The tow hitch of an indoor tractor hangs on an upright pin held by two horizontal ears, each 8 mm thick and 204 mm wide, with a 49 mm gap between them. This part joins the ears to the tractor. Take the pin's axis at mid-gap as datum: the tractor offers a flat face 53 mm ahead of it, with four M10 threads at 56 mm to either side and 11 mm above and below. Between the ears, the drawbar turns 60° each way and sweeps a radius of 38 mm around the pin. The pull reaches 850 N, in any direction within that swing. The hitch must come off with hand tools. Make 150 a year.

The bolts fall between the ears, so a flat plate can do the whole job: ears welded to its rear, tractor face at its front. I cut it by laser from 10 mm S235. Its rear face is then 43 mm from the pin, 5 mm clear of the sweeping drawbar.

It is 208 mm wide and 80 mm high. The ears' outer faces lie 32.5 mm from the middle, so 7.5 mm of plate remains above and below them for a fillet weld, and 2 mm at each side.

Four 11 mm holes take M10 cap screws from the rear. Their 16 mm heads end 19 mm from the middle, 5.5 mm short of the ears, and a key reaches them through the open gap. A side pull of 740 N at 53 mm gives 39 N m, or about 350 N across bolts 112 mm apart, so strength doesn't decide the plate. It is powder-coated with the welded ears.

The model, in CadQuery:

```python
"""Clevis back."""

import cadquery as cq

CLEAR = {3: 3.4, 4: 4.5, 5: 5.5, 6: 6.6, 8: 9, 10: 11}  # clearance holes
LENGTH = 720
HITCH_Y = 785
HITCH_PLATE_T = 12
HITCH_BOLTS = [(x, z) for x in (-56, 56) for z in (-11, 11)]
CLEVIS_W = 204
BACK_H = 80
BACK_T = 10
BACK_Y = LENGTH + HITCH_PLATE_T + BACK_T - HITCH_Y

result = (
    cq.Workplane("XZ", origin=(0, BACK_Y, 0))
    .rect(CLEVIS_W + 4, BACK_H)
    .extrude(BACK_T)
    .edges("|Y")
    .fillet(6)
    .faces("<Y")
    .workplane(origin=(0, 0, 0))
    .pushPoints(HITCH_BOLTS)
    .hole(CLEAR[10])
)
```
